The backbone of a ratchet handle lies between two 21 mm wide cheeks and keeps them apart, so that a 4.7 mm wheel and a 4.6 mm pawl run freely between them. From the wheel's axis, the pawl's nose reaches to 37 mm, a plunger 4.7 mm across and 16.5 mm long pushes on it from 35.5 mm outward with a 4 mm spring about 6 mm long behind it, the cheeks are held by 4 mm rivets at 64 and 82 mm, and they end at 91 mm. A soft grip is moulded over the outer part from 112.5 to 225 mm, 26 mm wide, and must not slip or twist when the hand pulls 100 N at 169 mm; salt and brake dust are usual, and the yearly need is 8,000.

The thickness comes from what runs beside the bar: 5 mm leaves 0.3 mm of play for the wheel, 0.4 for the pawl and 0.3 for the plunger. S355 is ample. At the outer rivet hole, 100 N × 87 mm on the 21 × 5 mm section gives 24 MPa.

The bar starts at 39 mm, clear of the pawl's nose. A slot 5 mm wide, open at the front, runs to 58 mm. It guides the plunger, seats the spring on its end, and the cheeks close it on both faces.

Three 6 mm holes at 130, 160 and 190 mm let the grip's material flow through and lock. The outer end is round and stops at 221.5 mm, inside the grip.

Outline, slot and key holes are blanked in one die. The 4.2 mm rivet holes are narrower than the bar is thick, so they are drilled. Zinc plating goes on before moulding.

The part in OpenSCAD (millimetres):

```openscad
// Handle bar.

$fn = 96;

BAR_W = 21;
BAR_T = 5;
BAR_START = 39;
BAR_CORNER_R = 2.5;
// holds plunger and spring
SLOT_W = 5;
SLOT_END = 58;
SLOT_R = 0.5;
RIVET_X = [64, 82];
RIVET_D = 4;
RIVET_PLAY = 0.2;
GRIP_END = 225;
GRIP_W = 26;
TAIL_X = GRIP_END - GRIP_W / 2; // centre of the grip's round end
BAR_TAIL_X = TAIL_X - 1; // centre of the bar's round end
// the grip is moulded onto the bar and through these holes
KEY_X = [130, 160, 190];
KEY_D = 6;

module slot() {
    offset(r = SLOT_R)
        offset(delta = -SLOT_R)
            translate([0, -SLOT_W / 2])
                square([SLOT_END, SLOT_W]);
}

module outline() {
    hull() {
        for (side = [-1, 1])
            translate([BAR_START + BAR_CORNER_R, side * (BAR_W / 2 - BAR_CORNER_R)])
                circle(r = BAR_CORNER_R);
        translate([BAR_TAIL_X, 0])
            circle(d = BAR_W);
    }
}

module bar() {
    linear_extrude(height = BAR_T, center = true)
        difference() {
            outline();
            for (x = KEY_X)
                translate([x, 0])
                    circle(d = KEY_D);
            slot();
            for (x = RIVET_X)
                translate([x, 0])
                    circle(d = RIVET_D + RIVET_PLAY);
        }
}

bar();
```
